This tube stands on a laser cutting head, holds the fibre receptacle and guides a lens that moves to set the focus. Heights are from the head's top face.
- Head: M36 × 1.5 thread, 11 deep.
- Lens cell: 30 mm across, slides ±2 mm without turning. Two 3 mm pins stick out of it on opposite sides, at 41.5 in mid-position. Its upper end is then at 45, and a spring pushes it up with about 20 N.
- Focus ring outside: M45 × 1 thread below, 40 mm guide bore above. It bears on the pins and needs a mark to read its ticks against.
- Fibre receptacle: M36 × 1, 9 deep to its floor, shoulder at 82.
- Cover glass 27.9 × 4.1 directly under the receptacle.
- Beam clearance 22 mm throughout. Dust-free inside.
- 60 a year.

Lens, ring and fibre must share one axis, so the tube is turned from 6061-T6. It is 99.8 mm long.

Inside, a 30 mm bore guides the cell and ends at 48, 1 mm above its highest position. From there a 22 mm bore passes the beam up to a 28.1 mm recess, 5.1 deep, for the glass and an O-ring under it.

Outside, a 48 mm collar seats on the head. Above it come the M45 × 1 thread for the ring, a 39.92 mm neck that guides it, and the M36 × 1 thread for the receptacle. Each thread ends in a relief, so that head and receptacle seat on their shoulders. The end that enters the receptacle is 8.8 long: at 9, the full depth there, it could touch the floor first.

Two milled slots, 3.1 wide and 7 long, let the pins travel ±2 mm and keep the lens from turning. With a 1 mm pitch, one turn of the ring moves the lens by 1 mm. A small drilled dot on the collar is the reading mark.

The slots open under the ring, whose thread and 0.08 mm of play on the neck would let fine dust in. So the neck has a groove from 55 up, 36.8 mm across and 2.7 wide, for an O-ring 36 × 2, which the ring's 40 mm bore squeezes by a fifth. The ring's thread is filled with low-outgassing grease. It is put on the tube's thread only, so that the ring pushes the surplus down and out, not into the slots. The O-ring stands 0.4 mm over the neck, and a sharp edge could cut it as the ring goes on: the ring's designer is asked for a lead-in at the lower edge of the guide bore, 0.6 deep and 1.5 long.

A recess for the glass alone, with 0.1 mm to spare, would leave it loose and let dust past. At 5.1 deep from the tube's end, which stops 0.2 short of the receptacle's floor, it leaves 1.2 mm under the glass. There an O-ring 24 × 1.5 is squeezed by a fifth, seals the glass and presses it against the receptacle.

CAD program (build123d, mm):

```python
"""Collimator tube. z runs up the beam's axis; the head's top face is at z = 78."""

import math
from typing import NamedTuple
from build123d import *

CUT = Mode.SUBTRACT
PITCH = {3: 0.5, 4: 0.7, 5: 0.8, 6: 1.0, 8: 1.25, 10: 1.5, 12: 1.75, 16: 2.0, 20: 2.5}  # ISO metric coarse
LEAD_IN = 0.5
POINT = 140
JIG_POINT = 118
SLIP = 0.04


class Holes(NamedTuple):
    """Like holes that go into a face. kind: through, blind, tap, tap through, ream, ream through, jig blind or jig ream (down to the drill's point)."""
    face: Plane
    points: list
    d: float
    depth: float
    kind: str = "through"
    sink: tuple = (0, 0)  # counterbore: diameter, depth

    @property
    def core(self):
        return round(self.d - PITCH[self.d], 1) if "tap" in self.kind else round(self.d - 0.2 * ("ream" in self.kind), 1)

    @property
    def drilled(self):
        return self.depth + {"tap": 3 * PITCH.get(self.d, 0), "ream": 1}.get(self.kind, 0)


class Bore(NamedTuple):
    """A round seat in a face, from one level down to another, with a chamfer at its mouth if it is a fit."""
    face: Plane
    d: float
    depth: float
    start: float = 0
    at: tuple = (0, 0)
    fit: bool = False


def facing(way, level, at=(0, 0)):
    """The face that looks along "+X" ... "-Z" at that coordinate. Its x is the piece's y on an X face, else the piece's x."""
    normal = Vector(*[(way[1] == a) * (1 if way[0] == "+" else -1) for a in "XYZ"])
    k = "XYZ".index(way[1])
    origin = [*at[:k], level, *at[k:]]
    return Plane(tuple(origin), (0, 1, 0) if way[1] == "X" else (1, 0, 0), normal)


def both(size, at=0):
    return at - size, at + size


def spun(profile):
    """The solid that a profile of (radius, z) sweeps about z; a third number rounds that corner."""
    with BuildPart() as solid:
        with BuildSketch(Plane.XZ) as half:
            Polygon(*[corner[:2] for corner in profile], align=None)
            for r, z, rounding in (corner for corner in profile if len(corner) == 3):
                fillet(half.vertices().sort_by_distance((r, z, 0))[0], rounding)
        revolve(axis=Axis.Z)
    return solid.part


def prism(outline, z0, z1, plane=Plane.XY, taper=0):
    """An outline drawn out from z0 to z1 of a plane; with a taper it narrows on the way."""
    with BuildPart() as solid:
        with BuildSketch(plane.offset(z0)):
            add(outline)
        extrude(amount=abs(z1 - z0), dir=plane.z_dir * math.copysign(1, z1 - z0), taper=taper)
    return solid.part


def drill(*groups):
    """Cuts Holes and Bores from the piece that is being built."""
    for g in groups:
        r = g.d / 2
        if isinstance(g, Bore):
            mouth = [(r + LEAD_IN, -g.start), (r, -g.start - LEAD_IN)] if g.fit else [(r, -g.start)]
            profile, points = [(0, -g.start), *mouth, (r, -g.depth), (0, -g.depth)], [g.at]
        else:
            mouth = [(g.sink[0] / 2, 0), (g.sink[0] / 2, -g.sink[1]), (r, -g.sink[1])] if g.sink[0] else [(r, 0)]
            floor = [(g.core / 2, -g.depth), (g.core / 2, -g.drilled)] * (g.drilled > g.depth)
            tip = 0 if "through" in g.kind else g.core / 2 / math.tan(math.radians((JIG_POINT if "jig" in g.kind else POINT) / 2))
            profile, points = [(0, 0), *mouth, (r, -g.depth), *floor, (0, -g.drilled - tip)], g.points
        tool = spun(profile)
        with Locations(*[g.face.location * Pos(*p) for p in points]):
            add(tool, mode=CUT)


HEAD_Z = (-62, 78)
FIBRE_THREAD = (36, 1)
TUBE_THREAD = (36, 1.5)
FOCUS_THREAD = (45, 1)  # filled with low-outgassing grease, which keeps dust from the slots
CELL = (30, 16)
GLASS = (27.9, 4.1)
NECK_RING, GLASS_RING = (36, 2), (24, 1.5)  # O-rings that keep dust out, each squeezed by a fifth
COLLIMATOR_Z = 123
FOCUS_TRAVEL = 2
FOCUS_PIN = (3, 10)
PIN_AT = 3.5
BEAM_BORE = 22
TUBE_TOP = 160


def relieved(thread, shoulder, end):
    """A male thread's outline from its end to its shoulder, with a relief there."""
    r, way, pitch = thread[0] / 2, math.copysign(1, end - shoulder), thread[1]
    return [(r - 0.8 * pitch, end), (r, end - way * 0.8 * pitch), (r, shoulder + way * 2 * pitch), (r - 0.8 * pitch, shoulder + way * 2 * pitch),
            (r - 0.8 * pitch, shoulder)]


TUBE_SPIGOT = HEAD_Z[1] - 9
FIBRE_FLOOR = TUBE_TOP + 9  # of the receptacle; the glass is pressed against it
FIBRE_END = FIBRE_FLOOR - 0.2  # short of it, so that the receptacle seats on its shoulder
UPPER_GLASS = FIBRE_FLOOR - GLASS[1] - 0.8 * GLASS_RING[1]  # the recess's floor, on which the glass's O-ring lies
TUBE_COLLAR, TUBE_NECK, TUBE_D, PIN_Z = 101, 114, 40, COLLIMATOR_Z - PIN_AT
NECK_R = (TUBE_D - 2 * SLIP) / 2
GROOVE_R, GROOVE_Z = TUBE_D / 2 - 0.8 * NECK_RING[1], (HEAD_Z[1] + 55, HEAD_Z[1] + 57.7)
NECK_GROOVE = [(NECK_R, GROOVE_Z[0]), (GROOVE_R, GROOVE_Z[0]), (GROOVE_R, GROOVE_Z[1]), (NECK_R, GROOVE_Z[1])]
CELL_ROOM = COLLIMATOR_Z + FOCUS_TRAVEL + 1
COLLIMATOR_PROFILE = [(CELL[0] / 2 + LEAD_IN, TUBE_SPIGOT), *relieved(TUBE_THREAD, HEAD_Z[1], TUBE_SPIGOT), (23, HEAD_Z[1]), (24, HEAD_Z[1] + 1), (24, TUBE_COLLAR),
                      *relieved(FOCUS_THREAD, TUBE_COLLAR, TUBE_NECK)[::-1], (NECK_R, TUBE_NECK), *NECK_GROOVE, (NECK_R, TUBE_TOP - LEAD_IN), (NECK_R - LEAD_IN, TUBE_TOP),
                      *relieved(FIBRE_THREAD, TUBE_TOP, FIBRE_END)[::-1], (GLASS[0] / 2 + 0.1, FIBRE_END), (GLASS[0] / 2 + 0.1, UPPER_GLASS),
                      (BEAM_BORE / 2, UPPER_GLASS), (BEAM_BORE / 2, CELL_ROOM), (CELL[0] / 2, CELL_ROOM), (CELL[0] / 2, TUBE_SPIGOT + LEAD_IN)]
TUBE_INDEX = Holes(facing("+X", 24, (0, TUBE_COLLAR - 2)), [(0, 0)], 1.5, 0.5, "blind")  # the ticks are read against it


def pin_slot():
    with BuildSketch() as outline:
        with Locations((0, PIN_Z)):
            SlotOverall(2 * FOCUS_TRAVEL + FOCUS_PIN[0] + SLIP, FOCUS_PIN[0] + 0.1, rotation=90)
    return outline.sketch


with BuildPart() as tube:
    add(spun(COLLIMATOR_PROFILE))
    add(prism(pin_slot(), *both(TUBE_D), Plane.XZ), mode=CUT)
    drill(TUBE_INDEX)

result = tube.part
```
